- Joins a drone's motor to the end of its arm tube.
- Datum: the motor's axis and the tube's axis, which cross at right angles; the tube lies to one side.
- Tube: 15 mm across, 0.7 mm aluminium wall, ending 32.3 mm from the motor's axis. A 3.02 mm hole on top, at 45.5 mm, must set its rotation.
- Motor: sits 5.5 mm below the tube's axis on a base 32 mm across; four M3 threads on a 19 mm circle, at 45 degrees to the tube, 4 mm deep at most. Its rotating bell is 38 mm across, from 5 mm above the seat. Its windings need air from below.
- Three 2.7 mm leads pass from motor to tube.
- The ground lies 16 mm below the tube's axis.
- Thrust 39 N up, torque up to 0.9 N m; outdoors.
- 12,000 a year.

Seat and socket must keep one angle to each other, so they are one casting. A380 is die-cast with a slide for the socket; seat, bore and threads are then machined.

The socket grips 22 mm of tube. Its wall is about 2 mm, and two M3 screws pinch a slit lug underneath. Beside their heads the spot faces thin the wall to 1 mm, so these screws are tightened to 0.4 N m with a torque driver: more dents the tube and cracks the socket. The lug ends 13 mm below the axis, 3 mm clear of the ground. A screw from above fills the tube's hole and sets the motor upright. Past the tube's end the bore narrows to just under 12 mm, so the leads stay off the cut edge.

The seat is 4 mm thick round the screws, and each M3 x 8 has a 0.5 mm washer under its head, so it reaches 3.5 mm into the motor, or 3.8 mm at its longest. Without the washer it would reach 4 mm, which leaves nothing for tolerance, and the screw alone may be 0.3 mm too long. The rim thins to 1.8 mm to save mass. Only a pad raised 0.5 mm needs machining flat. Three windows of 7.5 mm let air to the windings, on the sides away from the tube, and two ribs tie the seat to the socket.

The model, in CadQuery:

```python
"""Motor mount."""

import math
import cadquery as cq

TUBE_RISE = 13
M3 = 3
M3_CLEAR = 3.2
TUBE_D = 15
PIN_SEAT = 12.5
SEAT_R, SEAT_DROP, SEAT_T, SEAT_PAD_R, SEAT_HOLE = 19.5, 5.5, 4, 16.5, 11.5
SEAT_WINDOW_D, SEAT_WINDOW_AT, SEAT_RELIEF, SEAT_RIM_T, SEAT_HUB_R = 7.5, 11.9, 0.5, 1.8, 13.2
SOCKET_D, SOCKET_MOUTH, SOCKET_END, SOCKET_DEPTH, SOCKET_PLAY, WIRE_BORE = 19, 54, 28, 22, 0.06, 12
PIN_AT, PIN_BOSS_D = 45.5, 7.5
LUG_HALF, LUG_DROP, LUG_END, SLIT_W, SLIT_END = 5.5, TUBE_RISE, 36, 2, 33.5
PINCH_AT, PINCH_DROP, PINCH_SPOT_D, PINCH_FACE = (49.5, 40.5), 10, 6, 4.9
RIB_T, RIB_TOE, CAST_DRAFT, CORE_TAPER, LEAD_IN = 2.2, (-16, 14), 1.5, 0.5, 0.4
MOTOR_PCD = 19
MOTOR_HOLES = [(MOTOR_PCD / 2 * math.cos(math.radians(a)), MOTOR_PCD / 2 * math.sin(math.radians(a))) for a in range(45, 360, 90)]


def socket_bore(mouth, shoulder, end, d, wire_bore, lead_in=0):
    """A tube's seat along x, with its shoulder and the narrower way on, which keeps the leads off the tube's edge. Without a lead-in it is as cast."""
    entry = [(mouth, d / 2 + lead_in), (mouth + math.copysign(lead_in, shoulder - mouth), d / 2)] if lead_in else [(mouth, d / 2 + CORE_TAPER)]
    points = [(mouth, 0), (end, 0), (end, wire_bore / 2 - 0.3), (shoulder, wire_bore / 2 - 0.1), (shoulder, d / 2), *reversed(entry)]
    return cq.Workplane("XY").polyline(points).close().revolve(360, (0, 0, 0), (1, 0, 0))


def socket_slit(start, stop):
    """Parts the lug under a socket."""
    return (
        cq.Workplane("XY", origin=((start + stop) / 2, 0, -LUG_DROP))
        .slot2D(abs(stop - start), SLIT_W + 0.3)
        .extrude(LUG_DROP - WIRE_BORE / 2, taper=CAST_DRAFT)
    )


def pinch_hole(x):
    """Across the slit: thread in the far lug, clearance and spot face in the near one."""
    across = cq.Workplane("ZX", origin=(x, 0, -PINCH_DROP))
    thread = across.circle(M3 / 2).extrude(SOCKET_D / 2, both=True)
    clearance = across.circle(M3_CLEAR / 2).extrude(SOCKET_D / 2)
    spot = cq.Workplane("ZX", origin=(x, PINCH_FACE, -PINCH_DROP)).circle(PINCH_SPOT_D / 2).extrude(SOCKET_D / 2)
    return thread.union(clearance).union(spot)


def rounded_rect(width, height, radius):
    return cq.Sketch().rect(width, height).vertices().fillet(radius)


def beyond(origin, normal):
    """All that lies past a sloping plane."""
    return cq.Workplane(cq.Plane(origin, (0, 1, 0), normal)).rect(200, 200).extrude(100)


def mount_casting():
    """The motor mount's outside as cast. The motor's axis is z, the tube lies along -x."""
    r, floor = SOCKET_D / 2, -SEAT_DROP - SEAT_RELIEF
    neck = (-SOCKET_END - 1, r - 0.3)
    turn = math.atan2(neck[1], neck[0]) - math.acos(SEAT_R / math.hypot(*neck))
    flank = (SEAT_R * math.cos(turn), SEAT_R * math.sin(turn))
    rim = (
        cq.Workplane("XY", origin=(0, 0, floor))
        .moveTo(*flank)
        .lineTo(*neck)
        .lineTo(neck[0] - 2, 0)
        .lineTo(neck[0], -neck[1])
        .lineTo(flank[0], -flank[1])
        .threePointArc((SEAT_R, 0), flank)
        .close()
        .extrude(-SEAT_RIM_T, taper=CAST_DRAFT)
    )

    # full thickness only round the screws and back to the socket
    under_rim = cq.Workplane("XY", origin=(0, 0, floor - SEAT_RIM_T))
    hub_t = SEAT_RELIEF + SEAT_RIM_T - SEAT_T
    hub = under_rim.circle(SEAT_HUB_R).extrude(hub_t, taper=CAST_DRAFT)
    spine = (
        under_rim.center(-(SOCKET_END + 1) / 2, 0)
        .rect(SOCKET_END + 1, SOCKET_D - 1.5)
        .extrude(hub_t, taper=CAST_DRAFT)
    )
    pad = cq.Workplane("XY", origin=(0, 0, floor)).circle(SEAT_PAD_R).extrude(SEAT_RELIEF, taper=30)

    # the heel that carries the seat
    heel = (
        cq.Workplane("XY", origin=(1 - SLIT_END + 5, 0, 0))
        .placeSketch(rounded_rect(10, SOCKET_D - 0.1, 1.5))
        .extrude(-SEAT_DROP - SEAT_T + 0.1, taper=CAST_DRAFT)
    )
    # socket, with a sloping end
    socket = (
        cq.Workplane("YZ", origin=(-SOCKET_MOUTH, 0, 0))
        .circle(r)
        .extrude(SOCKET_MOUTH - SOCKET_END + 4)
        .union(heel)
        .cut(beyond((-SOCKET_END, 0, 0), (1, 0, 0.2)))
    )
    mount = rim.union(hub).union(spine).union(pad).union(socket)

    # ribs along both flanks
    root = (-SOCKET_END - 2, r - 1.5)
    run, rise = RIB_TOE[0] - root[0], RIB_TOE[1] - root[1]
    for side in (1, -1):
        rib = (
            cq.Workplane("XY", origin=((root[0] + RIB_TOE[0]) / 2, side * (root[1] + RIB_TOE[1]) / 2, floor))
            .slot2D(math.hypot(run, rise) + RIB_T, RIB_T, math.degrees(math.atan2(side * rise, run)))
            .extrude(r, taper=CAST_DRAFT)
            .cut(beyond((RIB_TOE[0], 0, floor + 1.2), (0.55, 0, 1)))
        )
        mount = mount.union(rib)

    lug = (
        cq.Workplane("XY", origin=(-(SOCKET_MOUTH + LUG_END) / 2 + 0.15, 0, -r / 2))
        .placeSketch(rounded_rect(SOCKET_MOUTH - LUG_END - 0.3, 2 * LUG_HALF, 1))
        .extrude(r / 2 - LUG_DROP, taper=CAST_DRAFT)
    )
    pin_boss = (
        cq.Workplane("XY", origin=(-PIN_AT, 0, r / 2))
        .circle(PIN_BOSS_D / 2 + 0.3)
        .extrude(PIN_SEAT - r / 2, taper=3)
    )
    # air for the windings
    windows = (
        cq.Workplane("XY", origin=(0, 0, -SEAT_DROP))
        .pushPoints([(0, -SEAT_WINDOW_AT), (SEAT_WINDOW_AT, 0), (0, SEAT_WINDOW_AT)])
        .circle(SEAT_WINDOW_D / 2)
        .moveTo(0, 0)
        .circle(SEAT_HOLE / 2)
        .extrude(-SEAT_T, taper=CAST_DRAFT)
    )
    return mount.union(lug).union(pin_boss).cut(windows).cut(socket_slit(-SOCKET_MOUTH - SLIT_W, -SLIT_END))


def mount_bore(d, lead_in=0):
    return socket_bore(-SOCKET_MOUTH, SOCKET_DEPTH - SOCKET_MOUTH, 4 - SOCKET_END, d, WIRE_BORE, lead_in)


casting, bore = mount_casting(), mount_bore(TUBE_D + SOCKET_PLAY, LEAD_IN)
# for M3 x 8, each with a 0.5 mm washer under its head: without it the screw may go too deep into the motor
motor_holes = (
    cq.Workplane("XY", origin=(0, 0, -SEAT_DROP))
    .pushPoints(MOTOR_HOLES)
    .circle(M3_CLEAR / 2)
    .extrude(3 * SEAT_T / 2, both=True)
)
pin_hole = cq.Workplane("XY", origin=(-PIN_AT, 0, 0)).circle(M3 / 2).extrude(SOCKET_D)
mount = casting.cut(bore).cut(motor_holes).cut(pin_hole)
for x in PINCH_AT:  # tighten these screws to 0.4 N m with a torque driver: more dents the tube and cracks the socket
    mount = mount.cut(pinch_hole(-x))

result = mount
```
